The dust bin of a robot vacuum is emptied by hand through a hinged lid. Under suction, air must not leak in past that lid, or it bypasses the dirt inlet.
- Bin mouth: 98.7 x 43 mm, corner radii 1 mm, in a flat seat.
- Lid and seat face each other over at least 4.3 mm all round the mouth. Closed, they are 1.0 mm apart.
- Suction: up to 6,500 Pa.
- The lid's snap latch is light, so closing must take little force.
- The seal stays on the bin when the lid opens; dust, and now and then a damp cloth.
- Needed: 60,000 a year.

A closed gap of 1.0 mm and a light latch call for something soft that fills the gap with little force. A flat ring of soft closed-cell foam, 1.5 mm thick, is squeezed by a third. Open cells would let air through at that squeeze, and soak up water from the cloth. The soft ring takes up the warp of two moulded plates and still lets the latch close.

The ring is 3.4 mm wide. Its inner edge stands 0.2 mm back from the mouth, so that a slightly misplaced ring doesn't hang into the opening, and its outer edge stays within the 4.3 mm of flat. The corners are rounded to 1.2 mm inside and 4.6 mm outside, which keeps the width even.

Suction helps: 6,500 Pa on 98.7 x 43 mm pulls the lid down with about 28 N. The ring is cut from sheet with a steel-rule die and glued to the seat.

The part in FreeCAD (millimetres):

```python
"""Lid seal."""

import FreeCAD as App
import Part
from FreeCAD import Vector

FILTER = (64.7, 84.7, 76.2, 118)


def rounded_box(x0, x1, y0, y1, r, height):
    box = Part.makeBox(x1 - x0, y1 - y0, height, Vector(x0, y0, 0))
    upright = [e for e in box.Edges if abs(e.Vertexes[0].Z - e.Vertexes[1].Z) > height / 2]
    return box.makeFillet(r, upright)


def bin_mouth(t, height):
    return rounded_box(-13.5 - t, FILTER[1] + 0.5 + t, FILTER[2] - 0.6 - t, FILTER[3] + 0.6 + t, 1 + t, height)


seal = bin_mouth(3.6, 1.5).cut(bin_mouth(0.2, 1.5))

result = seal
Part.show(result)
```
